A 9.3 kg steel counterweight, 120 mm wide and 25 mm thick, runs up and down behind a cabinet's back wall; something must close its two PP guides at the foot and carry it whenever its cables are slack or being changed. From the wall's outer face and the weight's middle, the guides stand 52 to 72 mm to each side and 0 to 64 mm off the wall, with the groove for the weight from 26.5 to 53.5 mm, and the weight's lowest working position is 5 mm above their ends. Two cables hold the weight, either of them strong enough alone, so the load is its resting 91 N; 30 a year, at 15 to 35 °C among solvent vapours.

The part is a plain bar of 144 x 64 x 20 mm, which covers both guides' ends exactly. It is routed from PP sheet: the load is small, and PP stands up to the solvents used in the room.

Even if the weight's 91 N acted at one point midway between the screws, 124 mm apart, it would give 91 x 124/4 = 2,800 N mm. Over 64 x 20²/6 = 4,270 mm³ that is 0.7 MPa.

The two 5.5 mm screw holes lie 62 mm from the middle, under the middle of each guide, and 13 mm off the wall. There the guide is solid; under the weight's middle, 40 mm off the wall, a screw would run into the groove.

The weight hangs 40 mm off the wall and so tries to tip the bar about its edge at the wall. The screws hold it with 91 x 40/13 = 280 N, or 140 N each, which thread-forming screws in PP can bear.

The model, in CadQuery:

```python
"""Catch bar. Closes the guides below, and carries the weight when the cables are slack."""

import cadquery as cq

CLEAR = {3: 3.4, 4: 4.5, 5: 5.5, 6: 6.6, 12: 13, 3.5: 4, 4.2: 4.6, 4.8: 5.5}  # clearance holes by screw size
BAR = 20
WEIGHT_W = 120
GUIDE_X = WEIGHT_W / 2 - 8
GUIDE_DEEP = 64
GUIDE_SCREW = (GUIDE_X + BAR / 2, 13)

result = (
    cq.Workplane("XY")
    .box(2 * (GUIDE_X + BAR), GUIDE_DEEP, BAR, centered=(True, False, False))
    .pushPoints([(s * GUIDE_SCREW[0], GUIDE_SCREW[1]) for s in (-1, 1)])
    .circle(CLEAR[4.8] / 2)
    .cutThruAll()
)
```
